A leg brace holds the back of the thigh with this part, which spans two uprights. Its outside is 73.6 mm from the leg's middle at the outer upright and 78 mm at the inner. Heights count from one datum level on both uprights. At the outer side it slides forward by 15 mm on keys 45 × 6.4 mm, at -42 and 27 mm, driven by three 5 mm pins, 13 mm apart, at height 14.25 mm, the middle one 20.4 mm behind the upright. Three like pins at -14.25 mm, the middle one 4.7 mm behind, move 15 mm backward meanwhile. At the inner side it is fixed by M3 screws at ±17 mm and the keys' heights, and two front belts, at -34 and 62 mm, close over its edge, the lower one down to a girth of 450 mm. Each side takes 30 N·m; a thumb wheel must be able to bend the back. 150 a year.

One end slides and the other is fixed, so the back must flex by 15 mm while the sides stay stiff in their own plane. ABS sheet 3 mm thick does both. It is cut flat and bent hot over a simple form.

Three 60° bends, of 49, 90 and 49 mm inside radius, make the U. At the back the lower edge arches up by 50 mm, which leaves a lower band there that bends more easily; the force is estimated at 30 N and is to be tested.

The outer side has two slots 60 × 6.9 mm, which give 45 mm keys their 15 mm of travel, and three 5.1 mm holes for its own pins. A slot 6 mm wide lets the other pins pass through the 30 mm of relative motion.

The inner side has four 3.4 mm holes. Its wing reaches 85 mm ahead of the upright, under the belts, and rises to about 110 mm with a broad 66 mm corner against the skin. Left square from cutting, the sheet's edges would chafe there, so the whole outline is scraped round by hand, to a radius of 1 mm on both faces, before the sheet is bent. The slots and holes stay square, and so bear on keys and pins over the full 3 mm. The model shows all edges as cut.

The model, in build123d:

```python
"""Rear cuff. The origin lies on its outside at the outer upright, at the level that heights count from; Y points up, and Z inward, with the leg's middle at Z = 73.6."""

from math import cos, pi, radians, sin
from build123d import *

OUTER, INNER = SIDES = (-1, 1)
THIGH_Y = 88
M3_CLEAR = 3.4
SLIP, PLAY = 0.2, 0.5  # between sheets that slide on each other, and where printed or cut edges meet
BAR_T = 6
GUIDE_FLOOR = 3
LUG_X = 17
THIGH_LUGS = (-42, 27)
BASE_T = 6
CONNECTOR_T = 4
KEY_L, KEY_W, GIRTH_TRAVEL = 45, 6.4, 15  # at the outer side each cuff half slides on two keys
MODULE = 1
TEETH = 17
RACK_BACK = 11.5
RACK_PINS = (-13, 0, 13)
PIN_D = 5
CUFF_HOLE = 5.1
KNOB_X = -40
REAR_T, REAR_BACK, REAR_R, REAR_CORNER, REAR_FLAT = 3, 38, 49, 60, 4
REAR_FRONT = (30, 85)  # ahead of the outer and the inner upright
REAR_TOPS = (61, 76, 126)  # at the outer side, the back and the inner wing
REAR_LOW, REAR_ARCH = -58, 50  # the lower edge
WING_FOOT, WING_BEND = 52, 30  # below this height the wing's edge slants back, so that the lower belt closes to a girth of 450
FRONT_T = 2
GUIDE_BASE = GUIDE_FLOOR + BAR_T / 2
THIGH_OUT = THIGH_Y - GUIDE_BASE
PITCH, PITCH_R = pi * MODULE, MODULE * TEETH / 2
RACK_X = {"rear": KNOB_X + 6.25 * PITCH, "front": KNOB_X + 11.25 * PITCH}
RACK_PIN_Y = PITCH_R + RACK_BACK / 2
FRONT_OUT = THIGH_OUT - BASE_T - SLIP
REAR_OUT = {OUTER: FRONT_OUT - FRONT_T - SLIP, INNER: THIGH_OUT - CONNECTOR_T}
KEY_SCREWS = [(x, y) for x in (-LUG_X, LUG_X) for y in THIGH_LUGS]


def outline(corners):
    """A face through corners (x, y, radius)."""
    with BuildSketch() as face:
        Polygon(*[c[:2] for c in corners], align=None)
        for x, y, radius in corners:
            if radius:
                fillet(face.vertices().sort_by_distance((x, y, 0))[0], radius)
    return face.sketch


def k_factor(radius, t):
    return 0.38 if radius <= t else 0.43 if radius <= 3 * t else 0.5


def bend_zones(path, t):
    """A path lists (straight, inner radius, angle) along X of a flat sheet; a positive angle folds up. Gives each bend's start, end, radius and angle."""
    zones, end = [], 0
    for straight, radius, angle in path:
        start = end + straight
        end = start + radians(abs(angle)) * (radius + k_factor(radius, t) * t)
        zones.append((start, end, radius, angle))
    return zones


def past_bends(path, t):
    return bend_zones(path, t)[-1][1]


def on_sheet(path, t, x):
    """Where the flat's underside at x lies after bending."""
    place, done = Location(), 0
    for start, end, radius, angle in bend_zones(path, t):
        if x <= start:
            break
        centre = radius + t if angle > 0 else -radius
        part = min((x - start) / (end - start), 1)
        place *= Pos(start - done, 0, centre) * Rot(0, -angle * part, 0) * Pos(0, 0, -centre)
        done = min(x, end)
    return place * Pos(x - done, 0, 0)


def strip(path, t, x0, x1, y0, y1, levels=None):
    """A plain strip, bent along the path; or a layer on it, between two levels over its underside."""
    zones, levels = bend_zones(path, t), levels or (0, t)
    marks = [x0, *[x for zone in zones for x in zone[:2] if x0 < x < x1], x1]
    spot = lambda x, z: (on_sheet(path, t, x) * Pos(0, y0, z)).position
    edges = [Edge.make_line(*[spot(x, z) for z in levels]) for x in (x0, x1)]
    for a, b in zip(marks, marks[1:]):
        curved = any(start < (a + b) / 2 < end for start, end, *_ in zones)
        for z in levels:
            edges.append(Edge.make_three_point_arc(spot(a, z), spot((a + b) / 2, z), spot(b, z)) if curved else Edge.make_line(spot(a, z), spot(b, z)))
    return Solid.extrude(Face(Wire.combine(edges)[0]), (0, y1 - y0, 0))


def bent(flat, path, t, levels=None):
    """The flat blank, bent along the path, with its edges square to the sheet; or a layer on it."""
    zones, box, face, (low, high) = bend_zones(path, t), flat.bounding_box(), flat.face(), levels or (0, t)
    borders = [x for zone in zones for x in zone[:2]]

    def laid(edge, z):
        points = [edge @ (k / 10) for k in range(11)]
        if not any(start < points[5].X < end for start, end, *_ in zones):
            return edge.moved(on_sheet(path, t, points[5].X) * Pos(-points[5].X, 0, z))
        spots = [(on_sheet(path, t, p.X) * Pos(0, p.Y, z)).position for p in points]
        level = all(abs(p.Y - points[0].Y) < 1e-6 for p in points)
        return Edge.make_three_point_arc(*spots[::5]) if level else Edge.make_spline(spots, parameters=list(range(11)))

    knife = []
    for edge in face.edges():
        parts = [edge]
        for x in borders:
            crosses = lambda e: e.bounding_box().min.X + 1e-4 < x < e.bounding_box().max.X - 1e-4
            parts = [q for p in parts for q in (p.split(Plane.YZ.offset(x), Keep.ALL) if crosses(p) else [p])]
        knife += [Face.make_surface_from_curves(laid(p, low - 0.5), laid(p, high + 0.5)) for p in parts]
    sheet = strip(path, t, box.min.X - 1, box.max.X + 1, box.min.Y - 1, box.max.Y + 1, levels)
    cuts = Compound([Shell(group) for group in Face.sew_faces(knife)])
    return min(sheet.split(cuts, Keep.ALL), key=lambda solid: abs(solid.volume - face.area * (high - low)))


_corner = REAR_R + REAR_T
_back = (sum(REAR_OUT.values()) / 2 - _corner * (1 - cos(radians(REAR_CORNER))) - REAR_FLAT * sin(radians(REAR_CORNER))) / cos(radians(REAR_CORNER))
REAR_PATH = [(REAR_BACK, REAR_R, REAR_CORNER), (REAR_FLAT, _back - REAR_T, 180 - 2 * REAR_CORNER), (REAR_FLAT, REAR_R, REAR_CORNER)]
REAR_SPAN = past_bends(REAR_PATH, REAR_T) + REAR_BACK


def cuff_slots(upright_at, other_rack, pins_y):
    """Two slots whose ends meet the keys at both ends of the cuff's travel, and one that the other rack's pins pass in."""
    with BuildSketch() as slots:
        with Locations(*[(upright_at + GIRTH_TRAVEL / 2, y) for y in THIGH_LUGS]):
            SlotOverall(KEY_L + GIRTH_TRAVEL, KEY_W + PLAY)
        with Locations((upright_at + other_rack + GIRTH_TRAVEL, pins_y)):
            SlotCenterToCenter(RACK_PINS[-1] - RACK_PINS[0] + 2 * GIRTH_TRAVEL, PIN_D + 1)
    return slots.sketch


REAR_PIN_HOLES = [(-RACK_X["rear"] - x, RACK_PIN_Y) for x in RACK_PINS]


def rear_cuff_flat(pin_hole=CUFF_HOLE):
    """X runs from the outer upright round the back to the inner wing."""
    far, (near_front, far_front) = REAR_SPAN, REAR_FRONT
    with BuildSketch() as flat:
        add(outline([(-near_front, REAR_LOW, 10), (REAR_BACK, REAR_LOW, 40), (REAR_BACK + 50, REAR_LOW + REAR_ARCH, 90), (far - REAR_BACK - 50, REAR_LOW + REAR_ARCH, 90),
                     (far - REAR_BACK, REAR_LOW, 40), (far + WING_FOOT, REAR_LOW, 8), (far + far_front, WING_BEND, 40), (far + far_front, REAR_TOPS[2], 66),
                     (far / 2, REAR_TOPS[1], 400), (REAR_BACK, REAR_TOPS[0], 200), (-near_front, REAR_TOPS[0], 10)]))
        add(cuff_slots(0, -RACK_X["front"], -RACK_PIN_Y), mode=Mode.SUBTRACT)
        with Locations(*[(far + x, y) for x, y in KEY_SCREWS]):
            Circle(M3_CLEAR / 2, mode=Mode.SUBTRACT)
        if pin_hole:
            with Locations(*REAR_PIN_HOLES):
                Circle(pin_hole / 2, mode=Mode.SUBTRACT)
    return flat.sketch


# Edges are shown as cut; the outline, but not the slots and holes, is scraped to a radius of 1 on both faces before bending
flat = rear_cuff_flat()
t = REAR_T
path = REAR_PATH

with BuildPart() as piece:
    if path:
        add(bent(flat, path, t))
    else:
        extrude(flat, t, dir=(0, 0, 1))

result = piece.part
```
